- Guards the circuit boards at the rear of a hip drive in a walking robot.
- Datum: the drive's axis, and the rear face of the plate that carries the drive.
- The motor body is 75.9 mm across and reaches 16.5 mm behind that face. Boards 68 mm across follow, to 42.2 mm, and a potentiometer 25 mm across on the last one reaches 47.2 mm.
- Round the motor, on an 86 mm circle, are screw heads 7 across and 4 high. None comes within 17 mm of the two threads' line.
- Threads in the plate: two M3, each 52 mm from the axis, opposite each other.
- At right angles to that line, cables plug into the boards' edge from one side, about 8 mm either side of the middle. Others loop back and enter along the axis.
- The plugs must be reachable with the guard in place.
- Loads: fingers and loose leads; dry rooms, some warmth from the boards.
- Two a year.

A thin cup with feet and openings, needed twice: sintered nylon gives it without tools or joints.

The cup is 80 mm across with a 1.7 mm wall, which leaves 0.35 mm round the motor. Its end face lies inside at 52.5 mm, 5.3 mm behind the potentiometer and 10.3 mm behind the last board. The edge is sloped.

The wall begins 5 mm behind the plate, because the ring of 4 mm screw heads reaches just under its rim. Only two narrow feet, 10 mm wide, touch the plate, each with a 3 mm ear for an M3 screw. They pass between the heads.

A slot 28 mm wide runs down the plug side and into the end, so plugs go in and out with the guard fitted. A 20 mm hole in the middle of the end lets the looped cables in along the axis.

The model, in build123d:

```python
"""Hip roll cap. Guards the boards behind the plate that carries the drive.
z runs along the drive's axis: the plate's rear face is z = -26, and the cap reaches from there toward -z. The plugs are on the side +x."""

from dataclasses import dataclass
from build123d import *

EDGE = 0.3  # lead-in on every turned edge
CLEAR = {3: 3.4, 4: 4.5, 5: 5.5, 6: 6.6, 8: 9}
FLANGE = 11  # length of the spigots that take the links
SHIELD_Z = -9.5  # front of the motor's bearing shield
ROLLER_B = 8
NUT_H = 3.8
MOTOR_FLANGE = 3
BALL_BEARING = (20, 27, 4)  # 6704, with the clearance C3 for its pressed rings
TUBE_BOSS = (18, 5)
TUBE_COLLAR = 1.2
BRAKE_H = 11
BRAKE_POSTS = 15.5
ENCODER_GAP = 0.5  # the ring runs so far behind the brake
BOARD_T = 1.6
BOARD_GAP = 7
POT_H = 5
PLUG_Y = 7.5
RIM_SCREWS = 6


@dataclass(frozen=True)
class Gear:
    """A hollow strain wave cup set"""

    size: int
    od: float
    width: float
    pcd: float
    screw: int
    screw_length: int
    lift: float  # the circular spline, over the bearing shield
    cup: float  # from the circular spline's seat to the output face
    boss: float
    boss_t: float
    boss_pcd: float
    boss_screw: int
    boss_screw_length: int
    hub_rise: float  # the sensor's hub stands so far over its rim, and gives those screws their thread
    shield_t: float
    sensor_t: float

    teeth_d = property(lambda g: 2.54 * g.size)
    seat = property(lambda g: SHIELD_Z + g.lift + g.width)
    face = property(lambda g: g.seat + g.cup)
    sensor_z = property(lambda g: g.face - 1)
    top = property(lambda g: g.sensor_z + g.sensor_t)
    nut_z = property(lambda g: g.sensor_z - 0.5 - NUT_H)
    bearing_z = property(lambda g: g.nut_z - ROLLER_B)
    shield_d = property(lambda g: g.od + 2)
    motor_z = property(lambda g: SHIELD_Z - g.shield_t)
    hub_z = property(lambda g: g.motor_z + BALL_BEARING[2])  # where the wave generator meets the front bearing
    gauge_r = property(lambda g: g.boss / 2 + 7)  # at the spokes' roots, where they bend most
    gauge_z = property(lambda g: g.sensor_z + g.sensor_t / 2)
    hub_d = property(lambda g: g.boss_pcd + 2 * g.boss_screw)
    hub_top = property(lambda g: g.top + g.hub_rise)
    boss_z = property(lambda g: g.top + TUBE_BOSS[1])
    mouth = property(lambda g: g.boss_z + TUBE_COLLAR)  # the cable tube's front end


@dataclass(frozen=True)
class Drive:
    """One size of drive unit"""

    tag: str
    gear: Gear
    spigot: float
    row: int  # radial screws
    rim: float  # torque sensor
    rim_pcd: float
    rim_screw: int
    spoke: float
    flange_pcd: float
    flange_screw: int
    stator: float
    stack: float
    coils: float  # length over the windings
    air_d: float
    rotor_bore: float
    back_wall: float
    brake_d: float
    disc_d: float  # the brake's disc, whose linings reach out between its plate and armature
    face_mounted: bool  # its link is screwed to the sensor's face, not round the output ring

    stack_z = property(lambda d: d.gear.motor_z - 1 - (d.coils + d.stack) / 2)  # the stack's rear face
    wall_z = property(lambda d: d.gear.motor_z - d.coils - 2)
    back = property(lambda d: d.wall_z - d.back_wall)
    encoder_z = property(lambda d: d.back - BRAKE_H - ENCODER_GAP)
    board_z = property(lambda d: d.back - BRAKE_POSTS)
    board2_z = property(lambda d: d.board_z - BOARD_T - BOARD_GAP)
    end = property(lambda d: d.board2_z - BOARD_T - POT_H)
    motor_od = property(lambda d: d.gear.shield_d + 4)
    lead_r = property(lambda d: d.stator / 2 - 5)
    rim_screws = property(lambda d: RIM_SCREWS if d.face_mounted else 2 * RIM_SCREWS)
    rim_seat = property(lambda d: d.gear.top - (d.rim_screw + 0.2) * d.face_mounted)  # under a link their heads are sunk
    row_angles = property(lambda d: [15 + k * 360 / d.row for k in range(d.row)])


SIZE_20 = Gear(20, od=70, width=7.5, pcd=62, screw=3, screw_length=12, lift=0.2, cup=21.3, boss=32, boss_t=4.5, boss_pcd=24, boss_screw=5, boss_screw_length=12, hub_rise=2, shield_t=5, sensor_t=7)
MEDIUM = Drive("M", SIZE_20, spigot=104, row=12, rim=99.5, rim_pcd=92, rim_screw=3, spoke=9, flange_pcd=86, flange_screw=4, stator=70, stack=10, coils=20, air_d=51, rotor_bore=40, back_wall=6, brake_d=42, disc_d=33, face_mounted=False)
MOUNT_Z = -FLANGE - MOTOR_FLANGE  # the face on which a unit is mounted
GUARD_D, GUARD_WALL, GUARD_SCREW = 80, 1.7, 52  # the cap over a hip roll drive's boards
CARRIER_T = 12
HIGH = (Align.CENTER, Align.CENTER, Align.MAX)
CUT = Mode.SUBTRACT


def half_section(*corners, edge=EDGE):
    """The half section of a turned piece through corners (diameter, z), with its square outer corners chamfered."""
    points = [Vector(d / 2, 0, z) for d, z in corners]
    sense = sum(a.cross(b).Y for a, b in zip(points, points[1:] + points[:1]))
    out = []
    for a, b, c in zip(points[-1:] + points, points, points[1:] + points[:1]):
        into, onward = b - a, c - b
        outer = into.cross(onward).Y * sense > 0 and abs(into.normalized().dot(onward.normalized())) < 0.1
        if edge and outer and b.X > 0 and min(into.length, onward.length) > 2.2 * edge:
            out += [b - into.normalized() * edge, b + onward.normalized() * edge]
        else:
            out.append(b)
    return Face(Wire.make_polygon(out))


seat, end, bore = MOUNT_Z - CARRIER_T, MEDIUM.end - 5.3, GUARD_D - 2 * GUARD_WALL
with BuildPart() as guard:
    with Locations((0, 0, seat)):
        Box(10, 2 * GUARD_SCREW + 10, 3, align=HIGH)
        Box(10, GUARD_D + 6, 9, align=HIGH)
        Cylinder(bore / 2, 9, align=HIGH, mode=CUT)
    revolve(half_section((bore, seat - 5), (GUARD_D, seat - 5), (GUARD_D, end + 4), (GUARD_D - 8 - 2 * GUARD_WALL, end - GUARD_WALL), (20, end - GUARD_WALL), (20, end),
                         (bore - 9.4, end), (bore, end + 4.7)), Axis.Z)
    with Locations((GUARD_D / 2, 0, MEDIUM.board_z + 3)):
        Box(26, 2 * PLUG_Y + 13, 40, align=HIGH, mode=CUT)  # the plugs are reached through it
    with Locations((0, -GUARD_SCREW), (0, GUARD_SCREW)):
        Hole(CLEAR[3] / 2)

result = guard.part
```
